The column turns on a welding robot's base and carries its shoulder. Datum: turning axis, base's foot; forward is -y.

- Turning joint: reducer below, face at 252, pilot 150, twelve M8 on 167. Motor above, 28 from that face, pilot 95, four M8 on 130.
- Shoulder axis along x, at y -180, height 400: same pair, reducer face at x -58, motor toward +x.
- Each drive: shaft seal 35 × 52 × 7 between motor and reducer; M12 grease plug, 66 behind the turning axis and 66 below the shoulder axis.
- Shoulder buffers, 30 × 30, M8 studs: x -96, radius 113, 93° below forward and 28° below rearward.
- Base: rim at 249; buffers at radius 176, height 227, stop a 40 mm lug.
- Cables: 56 mm tube at (-61.5, 106.5), two M3 on 66 at 30°; 28 mm grommet at (0, 136).
- Height 280: M8 at (86, 48), (86, 92); M5 at (±78, -25).
- M8 gauges: (-151.5, 0); 116 above the shoulder axis, along x.
- Earth: M5 at (-116, 16).
- 1,400 N m peak; 200 yearly.

Two crossed drive seats, stops and cable ways in one stiff piece call for a casting. Sand casting needs only a pattern and a core box for the motor's cup, which 200 a year repays. Ductile iron takes the shocks of the buffers.

The mould parts on the middle plane, and the outside leans away from it by at least 1.5°. A 330 mm plate, 15 mm thick at the middle plane and 11 mm at its sides, covers the base with 3 mm of air over its rim. A 190 mm boss thickens it to 28 mm for the drive. Each reducer sinks in by 10 mm, and the motor's threads stay blind in the remaining 18 mm, so the grease room stays shut. Two of the reducer's M8 holes lie only 4.3 mm beside the M5 holes at (±78, -25). With 18 mm of thread, like the other ten, they would overlap them by 2 mm in height and break into them. So these two are threaded 14 mm deep and drilled 16.5 mm, which leaves 1.9 mm in height, and 1 mm between the points of the drills; their screws enter 13 mm.

The neck is solid. Just above the plate it measures about 106 × 112 mm, and 1,400 N m bends it at under 10 MPa. The shoulder's barrel is 210 mm across, with a 190 mm cup for the motor, which leaves a wall of about 10 mm. Blocks cast beside the reducer back the buffers, and a 40 mm wide lug hangs under the front edge to meet those of the base.

CAD program (FreeCAD, mm):

```python
"""Column."""

import math

import FreeCAD as App
import Part
from FreeCAD import Vector


class Cut:
    def __init__(self, kind, face, spots, d, depth=0, above=0):
        self.kind, self.face, self.spots = kind, face, spots
        self.d, self.depth, self.above = d, depth, above


class Stop:
    def __init__(self, frame, radius, height, skew, face, ends, buffer):
        self.frame, self.radius, self.height, self.skew = frame, radius, height, skew
        self.face, self.ends, self.buffer = face, ends, buffer


CENTRE = [(0, 0)]


def plane(origin, x_dir, z_dir):
    """A frame from its origin, its x and its axis."""
    x_dir, z_dir = Vector(*x_dir), Vector(*z_dir)
    return App.Placement(Vector(*origin), App.Rotation(x_dir, z_dir.cross(x_dir), z_dir, "ZXY"))


XY = App.Placement()
YZ = plane((0, 0, 0), (0, 1, 0), (1, 0, 0))


def polar(radius, angle):
    return radius * math.cos(math.radians(angle)), radius * math.sin(math.radians(angle))


def ring(circle, count, start=0):
    return [polar(circle / 2, start + 360 * k / count) for k in range(count)]


def grid(length, width, x=0, y=0):
    return [(x + i * length / 2, y + j * width / 2) for i, j in ((1, 1), (-1, 1), (-1, -1), (1, -1))]


def front(z, frame=XY):
    """The face at z of a frame that looks along its axis."""
    return frame * App.Placement(Vector(0, 0, z), App.Rotation())


def back(z, frame=XY):
    """The face at z of a frame that looks against its axis."""
    return frame * App.Placement(Vector(0, 0, z), App.Rotation(Vector(1, 0, 0), 180))


def flipped(spots):
    """The same spots as seen from the back."""
    return [(x, -y) for x, y in spots]


def radial(face, angle):
    """The same face with its own x turned by an angle."""
    return face * App.Placement(Vector(), App.Rotation(Vector(0, 0, 1), angle))


SHOULDER_HEIGHT, SHOULDER_OFFSET = 400, 180
LIMITS = {"A1": (-155, 155), "A2": (-180, 65), "A3": (-15, 158), "A4": (-350, 350), "A5": (-130, 130), "A6": (-350, 350)}
MASTERING = {"A1": 0, "A2": -90, "A3": 90, "A4": 0, "A5": 0, "A6": 0}
DRAFT = 1.5
STOCK = 3
LEAD_IN = 0.5
PITCH = {3: 0.5, 4: 0.7, 5: 0.8, 6: 1, 8: 1.25, 10: 1.5, 12: 1.75, 16: 2}
LONG_BUFFER = (30, 30)
BUFFER_STUD = 10
OVERTRAVEL, ABUTMENT_SPAN, STOP_RIM = 2, 20, 1
BUFFER_LINE = 96
ABUTMENT_END = 112


def on_stop(stop, angle, hand, out, along):
    """A point beside a lug that stands at an angle: outward from the buffer's axis, and along it from the lug's face."""
    turn = App.Rotation(Vector(0, 0, 1), angle + hand * stop.skew)
    spot = turn.multVec(Vector(stop.radius + out, hand * (stop.face + along), 0))
    return spot.x, spot.y


def stop_ends(stop):
    return [(end + hand * OVERTRAVEL, hand) for end, hand in zip(stop.ends, (-1, 1))]


def buffer_seats(stop):
    """The abutments' faces, which lean back by their draft."""
    seats = []
    for angle, hand in stop_ends(stop):
        seat, tip = (Vector(*on_stop(stop, angle, hand, 0, along), stop.height) for along in (stop.buffer[1], 0))
        normal = (tip - seat).normalize() + Vector(0, 0, math.tan(math.radians(DRAFT)))
        seats.append(stop.frame * plane(seat, normal.cross(Vector(0, 0, 1)), normal))
    return seats


def buffer_taps(stop):
    return [Cut("tap", seat, CENTRE, 8, BUFFER_STUD + 2) for seat in buffer_seats(stop)]


GAUGE_THREAD = 10
EAR_WIDTH, EAR_BACK, EAR_SEAT, EAR_END = 22, -6, -3, 77  # the last three from the arm's middle plane


def gauge_cuts(middle, spot):
    """Seat, thread and way of a long gauge in its ear."""
    seat, half = back(EAR_SEAT, middle), (EAR_END - EAR_SEAT) / 2 + 1
    return [Cut("spot", seat, flipped([spot]), 17, above=STOCK), Cut("tap", seat, flipped([spot]), 8, GAUGE_THREAD + 2),
            Cut("drill", seat, flipped([spot]), 6.8, half), Cut("drill", front(EAR_END, middle), [spot], 6.8, half)]


GLAND_D = 28
LARGE = {"d": 183, "pilot": 150, "case_holes": ring(167, 12, 15), "case_screw": 8}
MAIN_SERVO = {"pilot": 95, "holes": ring(130, 4, 45)}
DRIVE_WALL, DRIVE_RECESS = 28, 10
INPUT_SEAL = (35, 52, 7)
FILL_PLUG = [(0, 66)]


def motor_taps(frame):
    """Blind, so that they don't open the grease room."""
    return Cut("tap", back(0, frame), MAIN_SERVO["holes"], 8, 12)


def drive_cuts(frame, reducer):
    """The seats of a motor, its seal and its reducer in the wall between them."""
    floor = DRIVE_WALL - DRIVE_RECESS
    return [Cut("seat", back(0, frame), CENTRE, MAIN_SERVO["pilot"], 5),
            Cut("seat", front(DRIVE_WALL, frame), CENTRE, reducer["pilot"], DRIVE_RECESS),
            Cut("seat", front(floor, frame), CENTRE, INPUT_SEAL[1], INPUT_SEAL[2]),
            Cut("bore", front(floor - INPUT_SEAL[2], frame), CENTRE, 42, floor - INPUT_SEAL[2]),
            Cut("tap", front(DRIVE_WALL, frame), reducer["case_holes"], reducer["case_screw"], 2 * reducer["case_screw"] + 2)]


DRUM_RADII = (160, 155)
DRUM_WALL = 7
STOP_LUG_WIDTH = 40
A1_GAUGE, A1_GAUGE_SEAT = (DRUM_WALL / 2 - DRUM_RADII[1], 0), 262
PLATE_RADIUS, PLATE_UNDERSIDE, PLATE_TOP, BOSS_RADIUS = 165, 252, 267, 95
PLATE_STOCK = 7  # at the parting; the draft takes some of it
A1_MOTOR_SEAT = PLATE_UNDERSIDE + DRIVE_WALL
A1_DRIVE = plane((0, 0, A1_MOTOR_SEAT), (-1, 0, 0), (0, 0, -1))
A2_MOTOR_X = -30
A2_DRIVE = plane((A2_MOTOR_X, -SHOULDER_OFFSET, SHOULDER_HEIGHT), (0, -1, 0), (-1, 0, 0))
SHOULDER_RADIUS, CUP_RADIUS, CUP_DEPTH = 105, 95, 75
ALONG_Z = plane((0, 0, 0), (0, 0, 1), (-1, 0, 0))  # rows: z, y from, y to, -x from, -x to, fullness, parting
NECK_ROWS = [(258, -160, -84, -88, 57, 3, 0), (280, -184, -82, -58, 55, 3, 0), (305, -212, -80, -43, 54, 3.5, 0), (340, -230, -79, -38, 54, 4, 0), (390, -235, -79, -36, 54, 4, 0)]
STOP_LUG = [(-192, 214), (-163, 214), (-163, 256), (-150, 256), (-150, 290), (-192, 290)]
A2_MIDDLE = front(A2_MOTOR_X, A2_DRIVE)
A2_STOP = Stop(A2_MIDDLE, 112, BUFFER_LINE, 18, -LONG_BUFFER[1] / 2, [-end for end in LIMITS["A2"][::-1]], LONG_BUFFER)
A2_GAUGE = (SHOULDER_RADIUS + EAR_WIDTH / 2, -MASTERING["A2"])  # radius, angle
SPOOL_PAD, SPOOL_SCREWS = (116, 28, 112), [(86, 48), (86, 92)]
HOOD_SCREWS = [(-78, -25), (78, -25)]
GUARD_RADIUS, GUARD_ANGLE, SUPPLY_ANGLE, GUARD_SEAT, GUARD_CIRCLE = 123, 120, 90, 263, 26
GUARD_AT, SUPPLY_WAY = polar(GUARD_RADIUS, GUARD_ANGLE), polar(GUARD_RADIUS + GUARD_CIRCLE / 2, SUPPLY_ANGLE)
GUARD_D = 56
GUARD_FLANGE = 74
GUARD_LENGTH = GUARD_SEAT - PLATE_UNDERSIDE
GUARD_HOLES = ring(66, 2, GUARD_ANGLE - 90)
GUARD_SCREWS = [(GUARD_AT[0] + x, GUARD_AT[1] + y) for x, y in GUARD_HOLES]
COLUMN_EARTH = [(-116, 16)]
FIXTURE_HOLES = [LARGE["case_holes"][k] for k in (1, 2, 3, 4, 5, 7, 10)]  # drilled through for the fixture's screws
SHORT_HOLES = [LARGE["case_holes"][k] for k in (6, 11)]  # less deep, to end below the hood's screw holes
COLUMN_CUTS = [Cut("face", back(PLATE_UNDERSIDE), CENTRE, 322, above=8),
               Cut("face", front(A1_MOTOR_SEAT), CENTRE, (114, 114), above=6),
               *drive_cuts(A1_DRIVE, {**LARGE, "case_holes": [spot for spot in LARGE["case_holes"] if spot not in SHORT_HOLES]}),
               Cut("tap", front(DRIVE_WALL, A1_DRIVE), SHORT_HOLES, LARGE["case_screw"], 14),
               Cut("drill", back(PLATE_UNDERSIDE), flipped(FIXTURE_HOLES), 6.8, DRIVE_WALL + 6),
               Cut("tap", back(0, A1_DRIVE), flipped(FILL_PLUG), 12, DRIVE_WALL - DRIVE_RECESS),
               Cut("face", back(0, A1_DRIVE), flipped(FILL_PLUG), 24, above=6),
               Cut("face", front(A1_MOTOR_SEAT), HOOD_SCREWS, 30, above=6),
               Cut("tap", front(A1_MOTOR_SEAT), HOOD_SCREWS, 5, 8),
               Cut("face", front(A1_MOTOR_SEAT), [(98, 70)], (60, 100), above=6),
               Cut("tap", front(A1_MOTOR_SEAT), SPOOL_SCREWS, 8, 17),
               Cut("face", front(GUARD_SEAT), [GUARD_AT], GUARD_FLANGE + 1, above=22),
               Cut("face", front(GUARD_SEAT), [SUPPLY_WAY], 48, above=22),
               Cut("seat", back(PLATE_UNDERSIDE), flipped([SUPPLY_WAY]), GLAND_D, GUARD_LENGTH + 1),
               Cut("face", front(A1_GAUGE_SEAT), [A1_GAUGE], 32, above=4),
               Cut("tap", front(A1_GAUGE_SEAT), [A1_GAUGE], 8, A1_GAUGE_SEAT - PLATE_UNDERSIDE),
               Cut("tap", front(GUARD_SEAT), GUARD_SCREWS, 3, 7.5),
               Cut("face", front(GUARD_SEAT), COLUMN_EARTH, 24, above=6),
               Cut("tap", front(GUARD_SEAT), COLUMN_EARTH, 5, GUARD_SEAT - PLATE_UNDERSIDE),
               Cut("seat", back(PLATE_UNDERSIDE), flipped([GUARD_AT]), GUARD_D, GUARD_LENGTH + 1),
               Cut("face", back(0, A2_DRIVE), CENTRE, 160, above=STOCK + 1),
               Cut("face", front(DRIVE_WALL, A2_DRIVE), CENTRE, LARGE["d"] + 2, above=STOCK + 1),
               *drive_cuts(A2_DRIVE, LARGE), motor_taps(A2_DRIVE),
               Cut("tap", back(0, A2_DRIVE), FILL_PLUG, 12, DRIVE_WALL - DRIVE_RECESS),
               *gauge_cuts(A2_MIDDLE, polar(*A2_GAUGE))]


def placed(shape, frame):
    return shape.transformed(frame.toMatrix())


def sketched(points, corner=0, inset=0):
    """A polygon's wire; corner rounds all its corners, a third number rounds that one; inset moves its sides inward."""
    if sum(a[0] * b[1] - b[0] * a[1] for a, b in zip(points, points[1:] + points[:1])) < 0:
        points = points[::-1]
    corners = []
    for before, (x, y, *own), after in zip(points[-1:] + points[:-1], points, points[1:] + points[:1]):
        spot = Vector(x, y, 0)
        come = (spot - Vector(before[0], before[1], 0)).normalize()
        go = (Vector(after[0], after[1], 0) - spot).normalize()
        spot = spot + Vector(0, 0, 1).cross(come + go) * (inset / (1 + come.dot(go)))
        radius = own[0] if own else corner
        if radius:
            radius -= math.copysign(inset, come.cross(go).z)
            half = come.getAngle(go) / 2
            reach = radius * math.tan(half)
            middle = spot + (go - come).normalize() * (radius / math.cos(half) - radius)
            corners.append((spot - come * reach, middle, spot + go * reach))
        else:
            corners.append((spot, None, spot))
    edges = []
    for (start, middle, end), following in zip(corners, corners[1:] + corners[:1]):
        if middle:
            edges.append(Part.Arc(start, middle, end).toShape())
        edges.append(Part.LineSegment(end, following[0]).toShape())
    return Part.Wire(edges)


def spun(profile, at=XY):
    """Revolves (radius, z) about a frame's axis."""
    upright = App.Placement(Vector(), App.Rotation(Vector(1, 0, 0), 90))
    face = Part.Face(placed(sketched(profile), upright))
    return placed(face.revolve(Vector(0, 0, 0), Vector(0, 0, 1), 360), at)


def rectangle(x0, x1, y0, y1):
    return [(x0, y0), (x1, y0), (x1, y1), (x0, y1)]


def moved_to(frame, spot):
    return frame * App.Placement(Vector(spot[0], spot[1], 0), App.Rotation())


def slope(length, angle=DRAFT):
    return abs(length) * math.tan(math.radians(angle))


def drafted(points, start, end, at=YZ, corner=0):
    """An outline on the parting plane, drawn out to both sides with draft."""
    halves = []
    for frame, outline, reach in ((at, points, end), (back(0, at), flipped(points), -start)):
        tip = sketched(outline, corner, slope(reach)).translated(Vector(0, 0, reach))
        halves.append(placed(Part.makeLoft([sketched(outline, corner), tip], True, True), frame))
    return halves[0].fuse(halves[1])


def boss(radius, start, parting, end, at, edge=0):
    """A round boss that is widest at the parting."""
    return spun([(0, start), (radius - slope(parting - start), start, edge), (radius, parting), (radius - slope(end - parting), end), (0, end)], at)


def abutments(stop):
    """The two blocks behind a joint's buffers, drawn out from the parting."""
    grow = slope(stop.height)
    half = stop.buffer[0] / 2 + STOP_RIM + grow
    blocks = []
    for angle, hand in stop_ends(stop):
        corners = [on_stop(stop, angle + hand * turn, hand, out, stop.buffer[1] - grow) for turn, out in ((0, -half), (0, half), (ABUTMENT_SPAN, half), (ABUTMENT_SPAN, -half))]
        blocks.append(drafted(corners, EAR_BACK, ABUTMENT_END, stop.frame, corner=6))
    return blocks


def gauge_ear(middle, radius, angle):
    return drafted(rectangle(radius - EAR_WIDTH + 2, radius + EAR_WIDTH / 2, -EAR_WIDTH / 2, EAR_WIDTH / 2), EAR_BACK, EAR_END, radial(middle, angle), corner=8)


def tap_drill(d):
    return round(d - PITCH[d] + 0.01, 1)


def hole_profile(cut):
    """Half the section of a round cut; threads are drawn at their major diameter, with the tap's lead and the core hole below them."""
    r, end = cut.d / 2, -cut.depth
    if cut.kind == "seat":
        wall = [(r + LEAD_IN, 0), (r, -LEAD_IN), (r, end)]
    elif cut.kind == "tap":
        core = tap_drill(cut.d) / 2
        wall = [(r, 0), (r, end), (core, end), (core, end - 2 * PITCH[cut.d])]
    else:
        wall = [(r, cut.above), (r, end)]
    return [(0, wall[0][1]), *wall, (0, wall[-1][1])]


def machined(piece, cuts):
    """Takes faces, seats and holes out of the piece."""
    for cut in cuts:
        if isinstance(cut.d, tuple):
            tool = Part.Face(sketched(grid(*cut.d), 10)).extrude(Vector(0, 0, cut.above))
        else:
            tool = spun(hole_profile(cut))
        piece = piece.cut([placed(tool, moved_to(cut.face, spot)) for spot in cut.spots])
    return piece


def spline(points, ways):
    """A smooth cubic curve through points at even parameters, with the given derivatives at its ends."""
    carried = [(ways[0], 0)]
    for a, b in zip(points, points[2:]):
        known, share = carried[-1]
        share = 1 / (4 - share)
        carried.append((((b - a) * 3 - known) * share, share))
    slopes = [ways[1]]
    for known, share in reversed(carried):
        slopes.append(known - slopes[-1] * share)
    slopes.reverse()
    inner = [p * 2 - q + (m * 2 + n) * (1 / 3) for p, q, m, n in zip(points[1:], points[2:], slopes[1:], slopes[2:])]
    poles = [points[0], points[0] + ways[0] * (1 / 3), *inner, points[-1] - ways[1] * (1 / 3), points[-1]]
    curve = Part.BSplineCurve()
    curve.buildFromPolesMultsKnots(poles, [4] + [1] * (len(points) - 2) + [4], [float(k) for k in range(len(points))], False, 3)
    return curve.toShape()


def section(x, y0, y1, z0, z1, n, mid, lean):
    """A link's outline across x. n: 2 is an ellipse, 6 nearly square; both halves lean in from the parting at mid."""
    y, half, edges = (y0 + y1) / 2, (y1 - y0) / 2, []
    for high in (z1 - mid, z0 - mid):
        inward = min(lean * abs(high), 0.6 * half)
        turns = [k * math.pi / 400 for k in range(401)]
        rise = [abs(math.sin(t)) ** (2 / n) if 0 < k < 400 else 0 for k, t in enumerate(turns)]
        fine = [Vector(x, y + (half - inward * r) * math.copysign(abs(math.cos(t)) ** (2 / n), math.cos(t)), mid + high * r) for t, r in zip(turns, rise)]
        run = [0]
        for a, b in zip(fine, fine[1:]):
            run.append(run[-1] + (b - a).Length)
        points = [fine[0]]
        for k in range(1, 12):
            s = run[-1] * k / 12
            i = max(j for j, length in enumerate(run) if length <= s)
            points.append(fine[i] + (fine[i + 1] - fine[i]) * ((s - run[i]) / (run[i + 1] - run[i])))
        points.append(fine[-1])
        ways = [Vector(0, -inward, way * high).normalize() * (run[-1] / 12) for way in (1, -1)]
        edges.append(spline(points, ways))
    return Part.Wire(edges)


def even(rows):
    """Rows at even steps, on curves through the given ones that never overshoot them."""
    steps = [math.hypot(b[0] - a[0], max(abs(v - u) for u, v in zip(a[1:5], b[1:5]))) for a, b in zip(rows, rows[1:])]
    rates = [[(v - u) / h for u, v in zip(a, b)] for a, b, h in zip(rows, rows[1:], steps)]
    slopes = [rates[0], *([2 * p * q / (p + q) if p * q > 0 else 0 for p, q in zip(a, b)] for a, b in zip(rates, rates[1:])), rates[-1]]
    out, count = [], min(max(round(sum(steps) / 15), 20), 40)
    for i in range(count):
        s, k = i * sum(steps) / (count - 1), 0
        while k < len(steps) - 1 and s > steps[k]:
            s, k = s - steps[k], k + 1
        t, h = s / steps[k], steps[k]
        out.append([(1 + 2 * t) * (1 - t) ** 2 * a + t * (1 - t) ** 2 * h * p + t * t * (3 - 2 * t) * b + t * t * (t - 1) * h * q for a, b, p, q in zip(rows[k], rows[k + 1], slopes[k], slopes[k + 1])])
    return out


def sculpted(rows):
    """Lofts a flowing body along z through its rows."""
    rows = even(rows)
    near = [(rows[max(k - 1, 0)], rows[min(k + 1, len(rows) - 1)]) for k in range(len(rows))]
    steep = [min(math.hypot(1, max(abs(b[1] - a[1]), abs(b[2] - a[2])) / (b[0] - a[0])), 4) for a, b in near]
    return Part.makeLoft([placed(section(*row, slope(s)), ALONG_Z) for row, s in zip(rows, steep)], True, False, False, 8)


def cup(radius, depth, frame, beyond=50):
    """The cored hollow in which a main motor sits."""
    return spun([(0, -STOCK), (radius, -STOCK, 3), (radius, -depth), (radius - slope(beyond, 1.2), -depth - beyond), (0, -depth - beyond)], frame)


def column_skin():
    underside = PLATE_UNDERSIDE - PLATE_STOCK
    bodies = []
    for radius, height in ((PLATE_RADIUS, PLATE_TOP), (BOSS_RADIUS, A1_MOTOR_SEAT + 4)):
        plate = drafted(rectangle(-radius - 9, radius + 9, underside, height), -radius - 1, radius + 1)
        bodies.append(plate.common(Part.makeCylinder(radius, height - underside + 2, Vector(0, 0, underside - 1))))
    bodies += [drafted(rectangle(*SPOOL_PAD[1:], PLATE_UNDERSIDE, A1_MOTOR_SEAT + 4), -8, SPOOL_PAD[0]),
               sculpted(NECK_ROWS),
               drafted(STOP_LUG, -STOP_LUG_WIDTH / 2, STOP_LUG_WIDTH / 2, corner=5),
               boss(SHOULDER_RADIUS, -CUP_DEPTH, A2_MOTOR_X, DRIVE_WALL + STOCK, A2_DRIVE, edge=4),
               *abutments(A2_STOP),
               gauge_ear(A2_MIDDLE, *A2_GAUGE)]
    return bodies[0].multiFuse(bodies[1:]).removeSplitter()


column = column_skin().cut(cup(CUP_RADIUS, CUP_DEPTH, A2_DRIVE))
column = machined(column, [*COLUMN_CUTS, motor_taps(A1_DRIVE), *buffer_taps(A2_STOP)])

result = column.removeSplitter()
Part.show(result)
```
